Nine electrical and optical leads, each 3 mm thick, must pass a spinning mirror inside a sealed, dry instrument. We need a guard that keeps them off it.

Measure along the mirror's axis from the middle of a fixed aluminium web 30 mm thick. The web has a 24 mm through hole, centred 85 mm from the axis. On the same line, a support disc between 225 and 235 mm has a 27 mm hole. The disc is put in later, from the far end, and must slide over the guard.

The mirror's swept radius is 63.5 mm, between 120 and 185 mm, and it turns at 4000 rpm. Fixed rings around it have an inside radius of 102 mm. The guard carries only the leads. Six a year.

A straight tube held in the web does the job. It is 6061, cut from 25 mm stock with a 2 mm wall, faced, turned down at one end and anodised.

The 21 mm bore is only 18% filled by the nine leads, so they draw through easily. On its 85 mm centre the tube clears the mirror by 9 mm and the fixed rings by 4.5 mm.

The turned end is 23.9 mm across and 30 mm long, the full thickness of the web. That leaves 0.05 mm all round for adhesive, and the shoulder sets the depth. No screw is needed so near the mirror.

The tube ends at 240 mm, 5 mm past the disc, so the leads never touch the edge of the disc's hole. The disc slides over with 1 mm to spare all round. Both ends of the bore are chamfered 0.5 mm to protect the insulation.

CAD program (CadQuery, mm):

```python
"""Conduit."""

import cadquery as cq

WEB_HALF = 15
CONDUIT_D, CONDUIT_BORE, CONDUIT_SEAT, CONDUIT_TO = 25, 21, 24, 240

r, fit = CONDUIT_D / 2, CONDUIT_SEAT / 2 - 0.05

# bonded in the web; it keeps the leads off the spinning mirror
result = (
    cq.Workplane("XY", origin=(0, 0, -WEB_HALF))
    .circle(fit)
    .extrude(2 * WEB_HALF)
    .faces(">Z")
    .workplane()
    .circle(r)
    .extrude(CONDUIT_TO - WEB_HALF)
    .faces(">Z")
    .workplane()
    .hole(CONDUIT_BORE)
    .faces("<Z or >Z")
    .edges()
    .chamfer(0.5)
)
```
